Two 72-tooth wheels in a wafer robot, for the arm's shoulder and its reach, are split to take up play, and this part is the half that springs turn onto the pinion's other flank. The pinions have 24 and 18 teeth of module 0.8 and 20°, at 38.4 and 36 mm centre distance, and the mesh has 0.16 mm of play; the fixed half offers a hub of 35.96 mm and 4 mm of width between its teeth and a retaining ring. Three springs, 3.5 mm across and 14 mm long when free, push with 16 N each at 11 mm length; they lie along the tangent at 22.5 mm radius, half sunk in the fixed half, from which a 4 mm pin stands up at 23.5 mm radius to keep them wound when no pinion is in mesh. Lightly greased, clean room, 200 pieces a year.

This half has to turn freely on the hub. It is 3.9 mm thick in the 4 mm gap, and its 36 mm bore has 0.04 mm of play.

The springs make 3 x 16 N x 22.5 mm = 1.08 N m, or 37.5 N at the teeth. That gives 37.5 / (3.9 x 0.8 x 0.43) = 28 MPa at the root. The teeth are hobbed in 42CrMo4, which also stands the constant rubbing on the flank.

Each pocket is 1.8 mm deep for half a spring and 14 mm long, so the springs go in unloaded and are wound up afterwards. That takes a turn of 14 - 11 = 3 mm at the springs, far more than the pin's hole allows, so the pin is pressed in last, through this half's hole. It is 5.7 mm wide: between its 1.1 mm corner radii, 3.5 mm of flat end remain for the spring.

The pin's hole is 5 mm across and allows 0.5 mm each way. In mesh the halves shift by only 0.16 x 23.5 / 28.8 = 0.13 mm there, so the pin stands free.

The part in FreeCAD (millimetres):

```python
"""Sprung gear."""

import math
import FreeCAD as App
import Part
from FreeCAD import Vector

UP = Vector(0, 0, 1)
LEFT = Vector(-1, 0, 0)
ZERO = Vector(0, 0, 0)
LEAD_IN = 0.5
INDEX_R = 23.5
INDEX_HOLE = 5
INDEX_AT = LEFT * INDEX_R
MODULE = 0.8
GEAR_TEETH = 72
BACKLASH = 0.08
SPRUNG_W = 3.9
SPLIT_D = 36
SPRINGS, SPRING_R, POCKET_R, POCKET_DEPTH = 3, 22.5, 1.1, 1.8  # 3 x 16 N spread the halves with 1.1 N m
SPRING_D = 3.5
SPRING_FREE = 14
SPRING_L = 11
SPRING_SEAT = (SPRING_L - BACKLASH) / 2


def radial(angle):
    return Vector(math.cos(math.radians(angle)), math.sin(math.radians(angle)), 0)


def seat(d, depth):
    """A fitting bore with a lead-in at its mouth."""
    bore = Part.makeCylinder(d / 2, depth)
    lead_in = Part.makeCone(d / 2 + LEAD_IN, d / 2, LEAD_IN)
    return bore.fuse(lead_in)


def spur(teeth, width):
    """Involute teeth of 20 degrees, one of them on +x."""
    pitch_r, pressure = MODULE * teeth / 2, math.radians(20)
    base, root, tip = pitch_r * math.cos(pressure), pitch_r - 1.25 * MODULE, pitch_r + MODULE

    def point(r, number, side):
        roll = math.acos(base / r)
        half = (math.pi * MODULE / 2 - BACKLASH) / (2 * pitch_r) + math.tan(pressure) - pressure - math.tan(roll) + roll
        return radial(360 * number / teeth + side * math.degrees(half)) * r

    edges = []
    for k in range(teeth):
        for points in (
            [point(r, k, -1) for r in (root, pitch_r, tip)],
            [point(tip, k, side) for side in (-1, 0, 1)],
            [point(r, k, 1) for r in (tip, pitch_r, root)],
            [point(root, k, 1), point(root, k + 0.5, 0), point(root, k + 1, -1)],
        ):
            edges.append(Part.Arc(*points).toShape())
    return Part.Face(Part.Wire(edges)).extrude(UP * width)


def spring_pockets():
    """Half of each spring lies in either half of a split gear. Here it bears on the pocket's anticlockwise end, seen from +z."""
    width = SPRING_D + 2 * POCKET_R
    corner = Vector(SPRING_R - width / 2, SPRING_SEAT - SPRING_FREE, 0)
    pocket = Part.makeBox(width, SPRING_FREE, POCKET_DEPTH, corner)
    upright = [e for e in pocket.Edges if e.BoundBox.ZLength > POCKET_DEPTH / 2]
    pocket = pocket.makeFillet(POCKET_R, upright)
    return [pocket.rotated(ZERO, UP, 360 * k / SPRINGS) for k in range(SPRINGS)]


gear = spur(GEAR_TEETH, SPRUNG_W)
gear = gear.cut(seat(SPLIT_D, SPRUNG_W))
for pocket in spring_pockets():
    gear = gear.cut(pocket)
# the pin keeps the springs wound while no pinion is in mesh
gear = gear.cut(Part.makeCylinder(INDEX_HOLE / 2, SPRUNG_W, INDEX_AT))

result = gear
Part.show(result)
```
